When a robot's shoulder is calibrated, the fitter lines up a dimple on the turning arm with a fixed reference on the turret. We need that fixed reference. Measure from the shoulder axis and the arm's middle plane. The turret has a flat pad, about 26 wide and 56 high, facing forward 139 mm ahead of the axis and centred on its height, 208 mm to the left. It has two M4 threads, 18 mm above and below the centre. The arm's dimple is 3 mm across, 128 mm from the axis and 184 mm to the left, so it passes beside the pad. The reference must show the axis height to within 0.2° by eye, and stay legible under daily washing. No load. One per robot, 400 a year.

What the fitter needs is a fine horizontal line that ends close to the dimple. The piece is a plate 22 x 50 x 2 mm with 8 mm corners, which sits inside the pad's edges.

The line starts at the edge nearest the arm, 13 mm from the dimple's centre, and runs 14 mm across the plate, long enough to sight along. It is engraved 0.3 mm deep, because a printed line would wear off in the wash. The laser cuts the outline and both holes. It engraves the line only after painting, since paint would fill a groove 0.2 mm wide, and two tapered pins in the holes keep the line true to them. Black enamel in the groove makes it show on the white plate.

The line cannot be read to 0.2° by eye alone. The plate's face is 141 mm ahead of the axis, 13 mm in front of the dimple. From 500 mm away, an eye 20 mm too high sees the two meet when they are 0.5 mm apart, which is 0.23°. So the line is read with a small square block, 12 mm high and 33 mm long, with a nose that reaches 12 mm back beside the pad. It is held flat on the plate with its top edge on the line, and the nose, 5 mm wide, carries that edge back to 1 mm in front of the arm. The nose ends beside the dimple, 2 mm from its centre, so that the whole dimple shows and the edge points at its middle. The block is a loose tool that serves every robot, so it is asked of the designer of the fitter's tools. The fitter must look from just above, so that the edge shows right to the nose's tip: from below, the block's front edge hides the tip, and as that edge stands ahead of the plate, an eye 20 mm too low is out by more than 0.23°.

The holes are 4.3 mm for M4 screws. In the usual 4.5 mm holes, 0.25 mm of play each way would let the plate shift and tilt, so the line, carried on to the dimple 24 mm from the plate's centre, could lie 0.42 mm high or low. At 128 mm from the axis that is 0.19°, which leaves nothing for the reading. With 0.15 mm of play the error is 0.25 mm, or 0.11°. At the nose's tip, 1 mm in front of the dimple, an eye 20 mm too high adds 0.04 mm, or 0.02°. That leaves 0.07°, or 0.16 mm, for setting the block on the line and judging the dimple's middle. Aluminium 5052 sheet, painted, suits a wet place with no load.

CAD program (FreeCAD, mm):

```python
"""Zero mark. The plate with the line that the shoulder is calibrated by.

Drawn from the pad's centre: x to the left, away from the arm, y up, z forward, with the plate's back at 0.
"""

import FreeCAD as App
import Part
from FreeCAD import Vector

ZERO_CLEAR = 4.3  # for M4, closer than the usual 4.5: the holes' play moves the line
ZERO_PLATE = (22, 50, 2)
ZERO_LINE = (14, 0.3)
ZERO_HOLES = 36

wide, long, thick = ZERO_PLATE
mark = Part.makeBox(wide, long, thick, Vector(-wide / 2, -long / 2, 0))
mark = mark.makeFillet(8, [e for e in mark.Edges if abs(e.Length - thick) < 1e-6])

holes = [Part.makeCylinder(ZERO_CLEAR / 2, thick, Vector(0, y, 0)) for y in (ZERO_HOLES / 2, -ZERO_HOLES / 2)]
line = Part.makeBox(ZERO_LINE[0], 0.2, ZERO_LINE[1], Vector(-wide / 2, -0.1, thick - ZERO_LINE[1]))

result = mark.cut(holes + [line])
Part.show(result)
```
